We need the part that closes off the port of a household water valve. It sits on the end of a screw spindle that turns as it closes, so it rubs on the seat while being pressed.

Take the spindle's collar face as datum. The collar is 12 mm across. From it stands a post, 4 mm in diameter and 3 mm long, ending in a 5.5 mm button over which the part must be pushed by hand. The part must stay on when the spindle pulls it off the seat.

The seat is a hollow cone, 20 degrees from flat, narrowing from a 14.3 mm chamber to a 7 mm port with a 1 mm rounded edge. Shut, the point where cone and port would meet is 2.6 mm from the datum.

Drinking water, 4 to 71 °C, 8.6 bar. A hard hand gives 500 N of thrust. Quantity: 500,000 a year.

Hot drinking water suits EPDM. A hard grade, 80 Shore A, is chosen because 500 N falls on only about 60 mm² of seat, some 8 MPa.

The washer is 3 mm thick to fill the post, and 12 mm across like the collar that backs it. That leaves 1.15 mm all round in the chamber for bulging and for water. The front is bevelled at 20 degrees down to 7 mm, so it meets the seat over a broad band. Shut, it is squeezed by 0.4 mm: about 14% where the port's rounding ends and 19% at the rim.

The hole is 3.6 mm, so it grips the 4 mm post, yet stretches over the 5.5 mm button by about half its size.

It is compression moulded in many cavities. The mould parts at the flat back, which keeps flash off the sealing bevel.

CAD program (CadQuery, mm):

```python
"""Seat washer."""

from math import radians, tan
import cadquery as cq

PORT_D = 7
SEAT_CONE = 20
WASHER_D = 12
WASHER_HOLE = 3.6
WASHER_T = 3
SEAT_SLOPE = tan(radians(SEAT_CONE))

result = (
    cq.Workplane("XZ")
    .polyline([
        (WASHER_HOLE / 2, 0),
        (WASHER_D / 2, 0),
        (WASHER_D / 2, WASHER_T - SEAT_SLOPE * (WASHER_D - PORT_D) / 2),  # bevelled like the seat
        (PORT_D / 2, WASHER_T),
        (WASHER_HOLE / 2, WASHER_T),
    ])
    .close()
    .revolve(360, (0, 0, 0), (0, 1, 0))
)
```
